Design the moulding that runs along the top of a cabinet's right side, 5,000 a year. It joins the side to the top panel and leads the eye out to the panel's edge.

Datum: the side's outer face, at the rear, on its top edge; y forwards, x inwards, in mm. The side is 15 thick. With the frame in front of it, it ends at y 384, where an identical moulding turns the corner at 90 degrees. The top panel lies 58 up and overhangs 13 outwards.

From below come two 6 mm dowels, 9.5 deep, at y 96 and 288, x 7.5, and two connector bolts with 6 mm wood threads 11 long, for 5 mm holes, at y 64 and 320, x 9. From above come two dowels, 20.5 deep, at y 40 and 264, x 7.5.

A 4.2 mm screw enters 20 deep from above at y 80, x 7.5. It anchors the cabinet to the wall and may be pulled sideways with 30 N. Dry room, painted.

Bolts and an anchoring screw all end in this piece, so I make it of pine, which holds them better than the edge of an MDF board.

It is moulded as one section along its whole length, so the same cutters make the front piece. The foot is 19 mm thick: it covers the 15 mm side and leaves 7.5 mm of wood on the inner side of the bolt holes. Above a plain frieze with two beads of 3 mm radius, a 45-degree slope starts 42 mm up. It runs out 13 mm and ends in a 3 mm upright edge under the top panel. The inside corner where the slope starts has a 3 mm radius for the cutter.

The rear end is cut square. The front end is mitred at 45 degrees, so the profile runs round the corner unbroken.

The anchor's pilot is 3 mm wide and 22 mm deep. All holes are blind, so nothing shows outside.

The part in CadQuery (millimetres):

```python
"""Right crown. The origin is the brief's datum, but here x points to the rear, y inwards and z up."""

import cadquery as cq

DEPTH = 400
BOARD, BACK_T = 15, 3  # thickness of sides and back
OVERHANG = 13  # of floor and top, at the front and both ends
CROWN_H, CROWN_NECK, COVE_R, BEAD_R, BEAD_Z = 58, 42, 3, 3, (3.5, 34)
CROWN_T = 32
CASE_D = DEPTH - BACK_T
BODY_D = CASE_D - OVERHANG
CAM_Y = (-64, -320)
CAM_AXIS = 6
STRAP_Y = -80
DOWEL_D = 6
DOWEL_L = 30
DOWEL_IN_FACE = 9.5
DOWEL_Y = (-96, -288)
RETURN_DOWEL_Y = (-40, -264)
FACE_DOWEL, EDGE_DOWEL = (DOWEL_D, DOWEL_IN_FACE + 0.5), (DOWEL_D, DOWEL_L - DOWEL_IN_FACE + 1.5)
BOLT_PILOT = (5, 11.5)
STRAP_PILOT = (3, 22)


def crown_strip(length):
    """A frieze between two beads, under a slope that runs out to the top's edge."""
    inside = CROWN_T - OVERHANG
    frieze = (
        cq.Workplane("YZ")
        .polyline([(0, 0), (inside, 0), (inside, CROWN_H), (-OVERHANG, CROWN_H), (-OVERHANG, CROWN_NECK + OVERHANG), (0, CROWN_NECK)])
        .close()
        .extrude(-length)
        .edges(cq.selectors.NearestToPointSelector((-length / 2, 0, CROWN_NECK)))
        .fillet(COVE_R)
    )
    beads = cq.Workplane("YZ").pushPoints([(0, z) for z in BEAD_Z]).circle(BEAD_R).extrude(-length)
    return frieze.union(beads)


def bores(z, points, d, depth):
    """Holes from height z; a negative depth goes down."""
    return cq.Workplane("XY", origin=(0, 0, z)).pushPoints(points).circle(d / 2).extrude(depth)


# The front end is mitred, the back end is square
mitre = (
    cq.Workplane("XY")
    .polyline([(-BODY_D - 2 * OVERHANG, -2 * OVERHANG), (-BODY_D + CROWN_T, CROWN_T), (-BODY_D - 2 * OVERHANG, CROWN_T)])
    .close()
    .extrude(CROWN_H)
)

result = (
    crown_strip(DEPTH)
    .cut(mitre)
    .cut(bores(CROWN_H, [(y, BOARD / 2) for y in RETURN_DOWEL_Y], EDGE_DOWEL[0], -EDGE_DOWEL[1]))
    .cut(bores(CROWN_H, [(STRAP_Y, BOARD / 2)], STRAP_PILOT[0], -STRAP_PILOT[1]))
    .cut(bores(0, [(y, BOARD / 2) for y in DOWEL_Y], *FACE_DOWEL))
    .cut(bores(0, [(y, BOARD - CAM_AXIS) for y in CAM_Y], *BOLT_PILOT))
)
```
